The electronics on the back of a prosthetic hand's palm need a removable cover that also forms the hand's back, 60 a year, for dry indoor use and ordinary handling. Sizes run from the frame's back face, and across and up from the middle of the wrist plate's top: the frame widens from 44 mm at the wrist to 81 mm under the knuckle beam, whose lower edge is 80 mm up at most and falls to 71 mm at the little finger, has a foot at the wrist, 30 mm wide, 8 mm high and 3.5 mm proud of its back face, and takes M2 threads at (-35.5, 69), (34, 55), (-29.5, 19) and (26.5, 18). Leads stand 7.9 mm off the frame, a 5.2 x 10.2 mm power plug at (25.3, 38) and a 3.5 mm button stem at (0, 63) must be reached from outside, a lamp at (9.5, 64.5) must be seen, two 1.8 mm wires already in place come out near (17.5, 15) to that plug, and the back may rise 14 mm.

This is a thin curved shell with openings in odd places, and 60 a year won't carry a mould, so it is powder-printed in PA12. The wall is 1.8 mm. The back rises to 12 mm, which leaves about 10 mm inside, enough for leads at 7.9 mm. At the lower corners of the frame's foot a plain 1.8 mm wall would leave less than 0.2 mm, which a print doesn't hold, so the shell's inner edge is eased there to clear the foot by 0.3 mm. At least 1.3 mm of wall stays. The cover's edges need such room too: the lower one lies 0.3 mm above the wrist plate, and the upper one 0.3 to 0.4 mm under the knuckle beam.

Four 6.4 mm posts reach down to the frame at its threads. The screw heads sit deep in them, so that they stay within the hand's back. Three sit 3 mm above the frame, where M2 x 6 screws reach through the posts. At (26.5, 18) the skin slopes down to 3.1 mm beside the head. On a 3 mm seat the head's rim would be at 3.8 mm and stand out by 0.7 mm, so this seat lies 2 mm above the frame and takes an M2 x 5 screw. That puts the rim at 2.8 mm, 0.3 mm under the skin.

The plug gets a window with 0.5 mm to each side, the button a 4.4 mm hole and the lamp a 2 mm one. The two wires are in place before the cover goes on, so their exit is a keyhole: a 2 mm slot runs up from the lower edge to a 5 mm hole, and the wires slip in one after the other with their plug on.

The part in build123d (millimetres):

```python
"""Back cover. x runs across, y out from the frame's back face and z up; the wrist plate's top is at z = 105."""

import functools
import math
from bisect import bisect
from itertools import accumulate
from build123d import *

PLATE_Z = 100
PLATE_T = 5
PLATE_TOP = PLATE_Z + PLATE_T
PALM = [(PLATE_TOP + 0.1, -26.3, 26.3, -42.3, 10.3, (2, 2), -16), (112, -31, 28.5, -42, 11, (2.4, 2.1), -14), (121, -36, 31, -39.5, 11.5, (2.9, 2.3), -11),
        (130, -38.5, 33.5, -34, 12, (3.3, 2.7), -9), (137, -39.5, 35, -28, 12, (3.5, 3.6), -7.5), (144, -40, 36, -23, 12, (3.5, 5.5), -6.5),
        (162, -40.5, 38.5, -22.5, 11.5, (3.6, 7), -6), (177, -40.8, 40.5, -22.5, 9.5, (4, 7), -6), (190, -40.8, 40.8, -22.5, 6, (4, 7), -6)]
WALL = 1.8
FRAME_Y = -3
FRAME_T = 3
FOOT_BLOCK = (30, 8, 3.5)  # the frame's foot: width, height, back face
GAP = 0.3  # room for the print at the foot and along the lower and upper edges
PALM_EDGE = [(-45, 183.5), (-22, 184), (-3, 185), (2, 182), (16, 180.5), (22, 178), (29, 177), (45, 175)]  # x, z of the knuckle beam's lower edge
COVER_SCREWS, COVER_SEATS = [(-35.5, 174), (34, 160), (-29.5, 124), (26.5, 123)], (3, 3, 3, 2)  # the last seat is lower, as the skin slopes down there
POWER_PLUG = (25.3, 143)
BUTTON = (0, 168)
LAMP, COVER_WAY = (9.5, 169.5), (17.5, 120)  # x, z; the battery's wires leave the back cover by a keyhole
BASE = (Align.CENTER, Align.CENTER, Align.MIN)
Y = Vector(0, 1, 0)


def front(y):
    """Sketch plane across y, with x and z as its axes; it faces -y."""
    return Plane.XZ.offset(-y)


def outline(*points):
    """A face through points; a pair of points is an arc through the first to the second."""
    edges, here = [], points[0]
    for p in (*points[1:], points[0]):
        if isinstance(p[0], tuple):
            edges.append(Edge.make_three_point_arc(here, *p))
            here = p[1]
        elif math.dist(here, p) > 1e-6:
            edges.append(Edge.make_line(here, p))
            here = p
    face = Face(Wire(edges))
    return face if face.normal_at().Z > 0 else -face


def rod(at, way, d, length, mode=Mode.ADD):
    with Locations(Plane(at, z_dir=way)):
        Cylinder(d / 2, length, align=BASE, mode=mode)


def bore(at, way, d, depth):
    rod(at, way, d, depth, Mode.SUBTRACT)


def block(x, y, z, mode=Mode.ADD):
    with Locations((min(x), min(y), min(z))):
        Box(abs(x[1] - x[0]), abs(y[1] - y[0]), abs(z[1] - z[0]), align=Align.MIN, mode=mode)


def skin_point(row, turn):
    """On the section (z, x0, x1, y0, y1, n, mid): turn 0 is +x, 90 the back, -90 the front."""
    z, x0, x1, y0, y1, n, mid = row
    c, s = math.cos(math.radians(turn)), math.sin(math.radians(turn))
    power = n[s < 0] if isinstance(n, tuple) else n
    return (x0 + x1) / 2 + (x1 - x0) / 2 * math.copysign(abs(c) ** (2 / power), c), mid + ((y1 if s > 0 else y0) - mid) * (abs(s) if abs(s) > 1e-9 else 0) ** (2 / power), z


def along_section(row, start, end, shares):
    """Points at these shares of the way round from one turn to another."""
    fine = [skin_point(row, start + (end - start) * k / 400) for k in range(401)]
    run = [0, *accumulate(map(math.dist, fine, fine[1:]))]
    spots = [(min(bisect(run, run[-1] * share), 400) - 1, run[-1] * share) for share in shares]
    return [Vector(*(a + (b - a) * (s - run[i]) / (run[i + 1] - run[i]) for a, b in zip(fine[i], fine[i + 1]))) for i, s in spots], run[-1]


def section(row):
    edges = []
    for way in (1, -1):
        points, length = along_section(row, 0, 180 * way, [k / 14 for k in range(15)])
        edges.append(Edge.make_spline(points, [Y * (way * length / 14), Y * (-way * length / 14)], parameters=list(range(15)), scale=False))
    return Wire(edges)


def even(rows, count):
    """Rows at even steps, on curves that pass through the given ones and never overshoot them."""
    flat = [(*r[:5], *(r[5] if isinstance(r[5], tuple) else (r[5], r[5])), r[6]) for r in rows]
    steps = [math.hypot(b[0] - a[0], max(abs(v - u) for u, v in zip(a[1:5], b[1:5]))) for a, b in zip(flat, flat[1:])]
    rates = [[(v - u) / h for u, v in zip(a, b)] for a, b, h in zip(flat, flat[1:], steps)]
    slopes = [rates[0], *([2 * p * q / (p + q) if p * q > 0 else 0 for p, q in zip(a, b)] for a, b in zip(rates, rates[1:])), rates[-1]]
    out = []
    for i in range(count):
        s, k = i * sum(steps) / (count - 1), 0
        while k < len(steps) - 1 and s > steps[k]:
            s, k = s - steps[k], k + 1
        t, h = s / steps[k], steps[k]
        r = [(1 + 2 * t) * (1 - t) ** 2 * a + t * (1 - t) ** 2 * h * p + t * t * (3 - 2 * t) * b + t * t * (t - 1) * h * q for a, b, p, q in zip(flat[k], flat[k + 1], slopes[k], slopes[k + 1])]
        out.append((*r[:5], (r[5], r[6]), r[7]))
    return out


def inside(rows, wall):
    """Rows of the room within that wall, which runs past both ends."""
    near = [(rows[max(k - 1, 0)], rows[min(k + 1, len(rows) - 1)]) for k in range(len(rows))]
    out = [(r[0], *(r[i] + wall * math.hypot(1, (b[i] - a[i]) / (b[0] - a[0])) * (1 if i % 2 else -1) for i in range(1, 5)), *r[5:]) for r, (a, b) in zip(rows, near)]
    return [(out[0][0] - 0.5, *out[0][1:]), *out[1:-1], (out[-1][0] + 0.5, *out[-1][1:])]


def body(rows, count=22):
    return Solid.make_loft([section(r) for r in even(rows, count)])


def below_edge(shift):
    return outline(*[(x, z + shift) for x, z in PALM_EDGE], (PALM_EDGE[-1][0], 90), (PALM_EDGE[0][0], 90))


@functools.cache
def palm_body(wall=0):
    return body(inside(PALM, wall) if wall else PALM, 24)


back = FRAME_Y + FRAME_T
with BuildPart() as cover:
    add(palm_body())
    with BuildPart(mode=Mode.SUBTRACT):
        add(palm_body(WALL))
        with BuildSketch(front(20)):
            add(below_edge(-GAP - WALL))
        extrude(amount=30, mode=Mode.INTERSECT)
        for x, z in COVER_SCREWS:
            rod((x, -1, z), Y, 6.4, 20, Mode.SUBTRACT)
    with BuildSketch(front(20)):
        add(below_edge(-GAP))
    extrude(amount=20 - back, mode=Mode.INTERSECT)
    block((-50, 50), (back - 1, 20), (PLATE_Z, PLATE_TOP + GAP), Mode.SUBTRACT)  # the lower edge
    width, height, face = FOOT_BLOCK
    block((-width / 2 - GAP, width / 2 + GAP), (back - 1, face + GAP), (PLATE_Z, PLATE_TOP + height + GAP), Mode.SUBTRACT)  # eases the inner edge at the foot's corners
    for (x, z), seat in zip(COVER_SCREWS, COVER_SEATS):
        bore((x, seat, z), Y, 4.4, 15)
        bore((x, seat, z), -Y, 2.4, 5)
    bore((BUTTON[0], 5, BUTTON[1]), Y, 4.4, 10)
    block((POWER_PLUG[0] - 3.1, POWER_PLUG[0] + 3.1), (2, 20), (POWER_PLUG[1] - 5.6, POWER_PLUG[1] + 5.6), Mode.SUBTRACT)
    bore((LAMP[0], 5, LAMP[1]), Y, 2, 10)
    bore((COVER_WAY[0], 3, COVER_WAY[1]), Y, 5, 12)
    block((COVER_WAY[0] - 1, COVER_WAY[0] + 1), (back, 20), (PLATE_Z, COVER_WAY[1]), Mode.SUBTRACT)

result = cover.part
```
